- Job: turn the straight stroke of a hardness gauge's spindle into rotation, and carry the first wheel of the train.
- Datum: upper face of the lower jewel, on the arbor's axis.
- Jewels: 2.5 mm diameter, 1 mm thick, 1.00 mm bore. The upper one's lower face is at 9.2 mm.
- Rack: module 0.3, 25° pressure angle, pitch line 1.8 mm from the arbor's axis. Its teeth lie between 0.3 and 3.1 mm.
- 1 mm of rack must turn the arbor 31.8°. The rack travels 2.8 mm.
- Wheel: 2.00 mm bore, hub 2.7 mm long, lower face at 6.2 mm, fitted from above. It may not slip.
- A cup of 4.6 mm bore surrounds the arbor from 0 to 6.0 mm.
- Rack force up to about 0.16 N. Friction counts against the reading.
- 3,000 a year, for workshops at 10 to 40 °C.

One turn takes 360 / 31.8 = 11.3 mm of rack, which is 12 teeth at module 0.3. At 25° the undercut limit is 2 / sin² 25° = 11.2 teeth, so 12 keep their full flanks. They measure 4.2 mm over the tips and clear the cup by 0.2 mm. They run from 0.2 to 4.0 mm and cover the whole rack.

Arbor and teeth are one piece of 420 stainless steel: turned, hobbed, hardened and ground. Hardening protects the 0.97 mm pivots from wear in the sapphire.

Each pivot ends at a 1.6 mm thrust shoulder. That is smaller than the jewel, so it rubs on sapphire and not on the brass around it. The shoulders leave 0.1 mm of end shake.

The wheel is pressed on a 2.02 mm seat, down to a 2.6 mm collar. The collar is thinner than the 2.85 mm tooth root, so the hob runs past it.

CAD program (OpenSCAD, mm):

```openscad
// Rack pinion. z = 0 lies 5.7 mm above the brief's datum, the upper face of the lower jewel.

$fn = 96;

FINE_PRESS = 0.02;
PLAY = 0.03;
EDGE = 0.2;
LEAD = 0.15;
MODULE = 0.3;
BACKLASH = 0.02;
PRESSURE_ANGLE = 25;
RACK_PINION_TEETH = 12;
PLATE_T = 1.5;
PLATE_GAP = 3.5;
PIVOT_D = 1;
PIVOT_L = 1.2;
THRUST_D = 1.6;
ARBOR_COLLAR = 2.6;
END_SHAKE = 0.1;
FLANGE_T = 0.5;
SEAT_D = 2;
RACK_PINION_W = 3.8;
ARBOR_L = PLATE_GAP - END_SHAKE;
RACK_PINION_TOP = -PLATE_T - 2 * END_SHAKE;
COCK_FLOOR = RACK_PINION_TOP - RACK_PINION_W - EDGE;

function polar(r, angle) = [r * cos(angle), r * sin(angle)];

// Points of the arc from a through b to c, for arcs of less than a half turn.
function arc(a, b, c, steps = 8) =
    let (
        d = 2 * (a.x * (b.y - c.y) + b.x * (c.y - a.y) + c.x * (a.y - b.y)),
        centre = [
            (a * a) * (b.y - c.y) + (b * b) * (c.y - a.y) + (c * c) * (a.y - b.y),
            (a * a) * (c.x - b.x) + (b * b) * (a.x - c.x) + (c * c) * (b.x - a.x)
        ] / d,
        from = atan2(a.y - centre.y, a.x - centre.x),
        turn = atan2(c.y - centre.y, c.x - centre.x) - from,
        sweep = turn - 360 * round(turn / 360)
    )
    [for (i = [0 : steps]) centre + polar(norm(a - centre), from + sweep * i / steps)];

// A body of revolution about z, from the [diameter, z] corners of its section.
module turned(corners) {
    rotate_extrude()
        polygon([for (c = corners) [c[0] / 2, c[1]]]);
}

// The outline of an involute gear, with a tooth on +x.
module gear(teeth) {
    pitch = MODULE * teeth / 2;
    base = pitch * cos(PRESSURE_ANGLE);
    root = pitch - 1.25 * MODULE;
    tip = pitch + MODULE;

    function involute(r) =
        let (angle = acos(min(base / r, 1)))
        tan(angle) * 180 / PI - angle;

    start = max(base, root);
    step = 360 / teeth;
    half = (PI * MODULE / 2 - BACKLASH) / 2 / pitch * 180 / PI + involute(pitch);
    flank = [for (r = [start, (start + tip) / 2, tip]) [r, half - involute(r)]];
    foot = flank[0][1];

    polygon([
        for (k = [0 : teeth - 1])
            let (
                at = k * step,
                rise = [for (f = flank) polar(f[0], at - f[1])],
                fall = [for (f = flank) polar(f[0], at + f[1])]
            )
            each concat(
                root < start ? [polar(root, at - foot)] : [],
                arc(rise[0], rise[1], rise[2]),
                arc(fall[2], fall[1], fall[0]),
                root < start ? [polar(root, at + foot)] : []
            )
    ]);
}

PIVOT = PIVOT_D - PLAY;
SEAT = SEAT_D + FINE_PRESS;
WHEEL_END = [
    [ARBOR_COLLAR, FLANGE_T], [SEAT, FLANGE_T], [SEAT, ARBOR_L - 2 * EDGE], [THRUST_D, ARBOR_L],
    [PIVOT, ARBOR_L], [PIVOT, ARBOR_L + PIVOT_L - LEAD], [PIVOT - 2 * LEAD, ARBOR_L + PIVOT_L]
];
foot = COCK_FLOOR;
end = foot - PIVOT_L;
shoulder = foot + EDGE;

union() {
    turned(concat(
        [
            [0, end], [PIVOT - 2 * LEAD, end], [PIVOT, end + LEAD], [PIVOT, foot],
            [THRUST_D, foot], [THRUST_D, shoulder], [ARBOR_COLLAR, shoulder]
        ],
        WHEEL_END,
        [[0, ARBOR_L + PIVOT_L]]
    ));
    translate([0, 0, shoulder])
        linear_extrude(height = RACK_PINION_W)
            gear(RACK_PINION_TEETH);
}
```
